A sliding jaw carries one gripping finger of an air gripper; three work at 120° round its axis. Measure from the finger dowel's axis and the guide's floor, outward positive. The dowel's axis travels from 36.5 to 46.5 mm off the gripper's axis.

- Guide: 22 mm wide, 7 mm high, under a 5.5 mm cover with a 14.6 mm wide window whose end is at radius 17.5, chamfered at least 1 mm underneath
- Lever tip: 7.9 mm round, 8 mm wide, centred at −19 mm, 2 to 3 mm above the floor, reaching up to 5.3 mm; pushes 1,210 N, or 3,630 N if one jaw takes all
- A 24 mm rod head, tapered to 20.8 mm over its top 2 mm, rises on the gripper's axis millimetre for millimetre as the jaws open, to 4.5 mm above the floor
- Finger: two M6 screws at ±10 mm, a 6 mm dowel, an 8 mm cross key; face above the cover
- Static: 1,350 N up or down, 58.5 N m
- 1,500 a year; greased, no wipers

Finger moments and sliding wear govern this piece. 420 stainless, milled from flat bar, hardened through to 48 HRC and ground on the guide faces, answers both.

- The foot is 21.92 × 6.93 mm, which leaves 0.08 and 0.07 mm of play.
- It reaches 33.5 mm inward of the dowel to lengthen its hold against tilting. The nose tapers at 60° so that the three noses nest 1.7 mm apart when closed. A conical scoop under it clears the rising rod head.
- The pad is 32 × 14 mm and stands 14 mm over the floor, 1.5 mm above the cover.
- The lever's socket is 8 mm long and 5.7 mm deep, 0.4 mm clear of the tip. Only 1.2 mm of foot remains above it, so the pad's end runs into the foot there with a 2.3 mm radius.
- Threads are 9 mm deep. The dowel hole lies in the floor of the 3 mm deep key slot.

CAD program (FreeCAD, mm):

```python
"""Jaw."""

import FreeCAD as App
import Part
from FreeCAD import Vector
from math import radians, sqrt, tan

STROKE = 10
EDGE = 0.3
LEAD_IN = 0.5
ROOT_R, BLEND_R = 0.8, 2.3  # small and large radii in loaded corners
DRILL_POINT = 140
GUIDE_W, GUIDE_H = 22, 7
TIP_SEAT = 8
PIVOT_R = 22.5
JAW_R = 36.5
JAW_L, JAW_W, JAW_H = 32, 14, 14
FOOT_W, FOOT_H, FOOT_CORNER = GUIDE_W - 0.08, GUIDE_H - 0.07, 3
NOSE_X, NOSE_W, NOSE_ANGLE = -33.5, 7, 60  # the three noses nest when closed
SCOOP_X, SCOOP_R, SCOOP_H = -43, 12.2, 3  # a cone under the nose that clears the rod's head
KEY_W, KEY_DEPTH = 8, 3
FINGER_PITCH, FINGER_THREAD_DEPTH, FINGER_CORE_DEPTH = 20, 9, 11  # for M6 finger screws
LOCATOR_D, LOCATOR_DEPTH = 6, 6  # for an ISO 8734 dowel of 6 mm
SOCKET_X = PIVOT_R - STROKE / 2 - JAW_R
SOCKET_L, SOCKET_DEPTH, SOCKET_CORNER = 11.8, 5.7, 1.7  # takes the lever's tip
M6 = 6
M6_CORE = 5
M6_MOUTH = 6.6
TOL = 1e-4
X_AXIS, Z_AXIS = Vector(1, 0, 0), Vector(0, 0, 1)


def point_height(d):
    return d / 2 / tan(radians(DRILL_POINT / 2))


def drilled(*steps, mouth):
    """A hole from z = 0 downward: (diameter, depth) of each step, a 90 degree mouth, and the drill's point."""
    outline = [(0, 0), (mouth / 2, 0)]
    top = (mouth - steps[0][0]) / 2
    for d, depth in steps:
        outline += [(d / 2, -top), (d / 2, -depth)]
        top = depth
    outline += [(0, -top - point_height(steps[-1][0])), (0, 0)]
    profile = Part.Face(Part.makePolygon([Vector(x, 0, z) for x, z in outline]))
    return profile.revolve(Vector(0, 0, 0), Z_AXIS, 360)


def edges_at(shape, z):
    """The edges centred at that height."""
    return [e for e in shape.Edges if abs(e.CenterOfMass.z - z) < TOL]


def rounded_rectangle(length, width, radius):
    """A face in XY, centred on the origin."""
    x, y = length / 2 - radius, width / 2 - radius
    centres = [(x, y), (-x, y), (-x, -y), (x, -y)]
    arcs = [Part.makeCircle(radius, Vector(cx, cy, 0), Z_AXIS, 90 * i, 90 * i + 90)
            for i, (cx, cy) in enumerate(centres)]
    edges = []
    for i in range(4):
        edges += [Part.makeLine(arcs[i - 1].Vertexes[-1].Point, arcs[i].Vertexes[0].Point), arcs[i]]
    return Part.Face(Part.Wire(edges))


FINGER_PLACES = [(side * FINGER_PITCH / 2, 0) for side in (-1, 1)]


def foot_corners(half):
    """The outline of a jaw's foot of that half width, anticlockwise."""
    end = JAW_L / 2
    side = [(NOSE_X, -NOSE_W / 2), (NOSE_X + (half - NOSE_W / 2) / tan(radians(NOSE_ANGLE)), -half),
            (end - FOOT_CORNER + FOOT_W / 2 - half, -half), (end, FOOT_CORNER - FOOT_W / 2)]
    return side + [(x, -y) for x, y in reversed(side)]


def rooted(half, radius):
    """A section of the pads of that half width, with a radius at its root."""
    outer, root = half + radius, FOOT_H + radius
    mid = radius * (1 - sqrt(0.5))
    foot = [(-outer, FOOT_H), (-JAW_R, FOOT_H), (-JAW_R, 0), (JAW_R, 0), (JAW_R, FOOT_H), (outer, FOOT_H)]
    pad = [(half, root), (half, JAW_H), (-half, JAW_H), (-half, root)]
    right = Part.Arc(Vector(outer, 0, FOOT_H), Vector(half + mid, 0, FOOT_H + mid), Vector(half, 0, root))
    left = Part.Arc(Vector(-half, 0, root), Vector(-half - mid, 0, FOOT_H + mid), Vector(-outer, 0, FOOT_H))
    edges = Part.makePolygon([Vector(x, 0, z) for x, z in foot]).Edges + [right.toShape()]
    edges += Part.makePolygon([Vector(x, 0, z) for x, z in pad]).Edges + [left.toShape()]
    return Part.Face(Part.Wire(edges))


# Foot, with lead-ins on its flanks and a scoop that clears the rod's head
corners = [Vector(x, y, 0) for x, y in foot_corners(FOOT_W / 2)]
jaw = Part.Face(Part.makePolygon(corners + corners[:1])).extrude(Vector(0, 0, JAW_H))
flanks = [e for e in edges_at(jaw, 0) if abs(abs(e.CenterOfMass.y) - FOOT_W / 2) < TOL]
jaw = jaw.makeChamfer(EDGE, flanks)
scoop = Part.makeCone(SCOOP_R, SCOOP_R - SCOOP_H, SCOOP_H, Vector(SCOOP_X, 0, 0))
# The cone's seam faces away from the nose
jaw = jaw.cut(scoop.rotated(Vector(SCOOP_X, 0, 0), Z_AXIS, 180))

# Finger pads, blended into the foot over the socket, with the cross slot between them
for angle, section in ((90, rooted(JAW_W / 2, ROOT_R)), (0, rooted(JAW_L / 2, BLEND_R))):
    pads = section.translated(Vector(0, -JAW_R, 0)).extrude(Vector(0, 2 * JAW_R, 0))
    jaw = jaw.common(pads.rotated(Vector(0, 0, 0), Z_AXIS, angle))
slot = rounded_rectangle(KEY_W, 2 * KEY_DEPTH, ROOT_R).rotated(Vector(0, 0, 0), X_AXIS, 90)
slot = slot.translated(Vector(0, -JAW_W, JAW_H)).extrude(Vector(0, 2 * JAW_W, 0))
jaw = jaw.cut(slot).removeSplitter()
jaw = jaw.makeChamfer(EDGE, edges_at(jaw, JAW_H))

# Finger threads and locating hole
finger_hole = drilled((M6, FINGER_THREAD_DEPTH), (M6_CORE, FINGER_CORE_DEPTH), mouth=M6_MOUTH)
for x, y in FINGER_PLACES:
    jaw = jaw.cut(finger_hole.translated(Vector(x, y, JAW_H)))
locator = drilled((LOCATOR_D, LOCATOR_DEPTH), (LOCATOR_D - 0.2, LOCATOR_DEPTH + 1), mouth=LOCATOR_D + 2 * EDGE)
jaw = jaw.cut(locator.translated(Vector(0, 0, JAW_H - KEY_DEPTH)))

# Socket for the lever's tip
socket = rounded_rectangle(TIP_SEAT, SOCKET_L, SOCKET_CORNER).extrude(Vector(0, 0, SOCKET_DEPTH))
socket = socket.makeFillet(ROOT_R, edges_at(socket, SOCKET_DEPTH))
jaw = jaw.cut(socket.translated(Vector(SOCKET_X, 0, 0)))
socket_mouth = [e for e in edges_at(jaw, 0)
                if abs(e.CenterOfMass.x - SOCKET_X) < TIP_SEAT / 2 + TOL
                and abs(e.CenterOfMass.y) < SOCKET_L / 2 + TOL]
jaw = jaw.makeChamfer(LEAD_IN, socket_mouth)

result = jaw
Part.show(result)
```
